- Purpose: keeps a long, slim lift cylinder from bowing on a fork truck's mast, without guiding it.
- Cylinder: upright, 54 mm barrel, 40 mm rod, 19 kN thrust, 3,518 mm long when extended. It leans slightly with the mast's moving stage and needs 3 mm of play all round.
- Datum: the cylinder's axis at the top face of a steel cross tie, 1,790 mm above the cylinder's foot. The tie is cut away to 30 mm radius round the axis, and the part stands on it behind the cylinder.
- An M6 U-bolt goes round the barrel, its legs 66 mm apart and pointing rearward.
- Side force: about 500 N, either way.
- Quantity: 600 a year.

Left free over 3,518 mm, a 40 mm rod pinned at its ends would buckle at about 21 kN, too close to 19 kN. Held near the barrel's top, the free length falls to about 1,714 mm and the buckling load rises to about 89 kN. So the barrel needs a stop, not a tight clamp.

The bracket is an 86 mm length of 25 × 20 mm S355 bar, sawn, drilled and welded to the tie. Its front face stands 30 mm from the axis, which gives the 3 mm of play behind the barrel. The U-bolt is locked by nuts on both faces, so tightening it cannot close the gap in front.

Two 6.6 mm holes, 66 mm apart, lie 14 mm above the tie. An M6 nut then clears the tie by 8 mm, enough for the weld. 500 N at 14 mm is only 7 Nm, so stress does not set the section.

The part in CadQuery (millimetres):

```python
"""Barrel bracket. On the cross tie. Its U-bolt is locked between nuts, clear of the barrel: the cylinder leans with the mast's moving stage as a strut, and is only kept from bowing.
X runs forward and Z up. The cylinder's axis is at x = -152, y = 0, and the tie's top face at z = 1895"""

import cadquery as cq

SIDES = (-1, 1)
CLEAR = {3: 3.4, 4: 4.5, 5: 5.5, 6: 6.6, 8: 9, 10: 11, 12: 13.5, 16: 17.5, 20: 22}
STAY_TIE_Z = (1855, 1895)
SIDE_U_BOLT_Y, SIDE_U_BOLT_Z, BARREL_BRACKET_X = 33, 1909, (-202, -182)  # 3 of play all round a side barrel


def size(span):
    return span[1] - span[0]


result = (
    cq.Workplane("YZ", origin=(BARREL_BRACKET_X[0], 0, 0))
    .moveTo(0, STAY_TIE_Z[1] + 25 / 2)
    .rect(2 * SIDE_U_BOLT_Y + 20, 25)
    .pushPoints([(s * SIDE_U_BOLT_Y, SIDE_U_BOLT_Z) for s in SIDES])
    .circle(CLEAR[6] / 2)
    .extrude(size(BARREL_BRACKET_X))
)
```
